One finger swings this lever to lock a micrometer's spindle. It sits on top of a lock screw that stands out of a flat pad on the frame. Heights are from the pad; angles are seen from the front.

- Screw top: straight knurl 4.2 mm across, from 0.6 to 2.6 mm high, with an M2.5 thread inside. The angle at which the screw bites differs from one micrometer to the next.
- A screw with a 5 mm head goes into that thread from above.
- A spring washer, 8.2 mm across, fills the 0.6 mm under the lever.
- Stop: a slot in the pad on 5.5 mm radius, 2.4 mm wide and 1.5 mm deep. The centre of its end is 8 degrees left of straight down, and it runs 70 degrees to the left. The open lever should hang close to straight down.
- Locking: 50 degrees to the left. The screw needs 260 N mm from a finger force of 20 N.
- Oily hands; 4,000 pieces a year.

A torque of 260 N mm from 20 N asks for 13 mm of reach, and the tail as drawn ends there. But its flank falls away over the last 2 mm, so the finger pushes at 11 mm at best: 20 N gives 220 N mm, which is 40 too few. Before the die is cut, the last three sections must move out by 2 mm, which makes the tail 15 mm long. It narrows and drops toward its tip. With a stud and a stepped hole as well, the shape suits zinc die casting, with 1.5 degrees of draft on the eye, then tumbling and chrome.

The bite angle varies, so the lever is pressed on the straight knurl wherever the screw locks. The socket is 4.15 mm across for the 4.2 mm knurl, and 2 mm deep. Above it a 0.8 mm web takes the retaining screw's clamp. The head sits in a well 5.3 mm across and 1 mm deep.

The stud is 2 mm across, under the tail at 5.5 mm radius and 8 degrees to its left. It reaches 1.1 mm into the slot and clears the floor by 0.4 mm. Against the slot's end it leaves the open tail 2 degrees from straight down.

The model, in CadQuery:

```python
"""Lever. z = 0 is its underside, 0.6 mm above the pad; +Z faces the front and the tail points to -Y, which is down."""

import cadquery as cq

DRAFT = 1.5
SMALL_D = 2.5
SPLINE_D = 4.2
SPLINE_PRESS = 0.05
SPLINE_L = 2
WEB_T = 0.8
EYE_D, EYE_H, WELL_D, TAIL_UNDER = 7.8, 3.8, 5.3, 0.3
TAIL = [(3, 2.15, 1.85, 3.5), (5, 2.1, 1.6, 3.45), (7, 1.9, 1.15, 3.25), (9, 1.6, 0.55, 2.9),  # reach, half widths at foot and top, height
        (11, 1.1, 0.2, 2.35), (12.4, 0.6, 0.15, 1.8), (13, 0.25, 0.1, 1.3)]
STUD_D, STUD_L, STUD_R, STUD_TURN = 2, 2, 5.5, -98

waist = cq.Workplane("XY", origin=(0, 0, TAIL_UNDER))
lever = (
    waist.circle(EYE_D / 2)
    .extrude(EYE_H - TAIL_UNDER, taper=DRAFT)
    .faces(">Z").edges().fillet(0.5)
)
lever = lever.union(
    cq.Workplane("XY", origin=(0, 0, TAIL_UNDER))
    .circle(EYE_D / 2)
    .extrude(-TAIL_UNDER, taper=DRAFT)
)

sections = []
for reach, foot, top, high in TAIL:
    sections.append(
        cq.Workplane("XZ", origin=(0, -reach, 0))
        .moveTo(foot, TAIL_UNDER)
        .bezier([(foot - 0.08, high - 0.6), (top, high)], includeCurrent=True)
        .lineTo(-top, high)
        .bezier([(-(foot - 0.08), high - 0.6), (-foot, TAIL_UNDER)], includeCurrent=True)
        .close()
        .val()
    )
lever = lever.union(cq.Workplane(obj=cq.Solid.makeLoft(sections)))

stud = (
    cq.Workplane("XY", origin=(0, 0, TAIL_UNDER))
    .polarArray(STUD_R, STUD_TURN, 360, 1)
    .circle(STUD_D / 2)
    .extrude(-STUD_L, taper=0.5)
)
spline = cq.Workplane("XY").circle((SPLINE_D - SPLINE_PRESS) / 2).extrude(SPLINE_L)

result = (
    lever.union(stud)
    .cut(spline)
    .copyWorkplane(cq.Workplane("XY", origin=(0, 0, EYE_H)))
    .pushPoints([(0, 0)])
    .cboreHole(SMALL_D + 0.2, WELL_D, EYE_H - SPLINE_L - WEB_T)
    .faces(">Z").edges(cq.selectors.RadiusNthSelector(0)).chamfer(0.4)
)
```
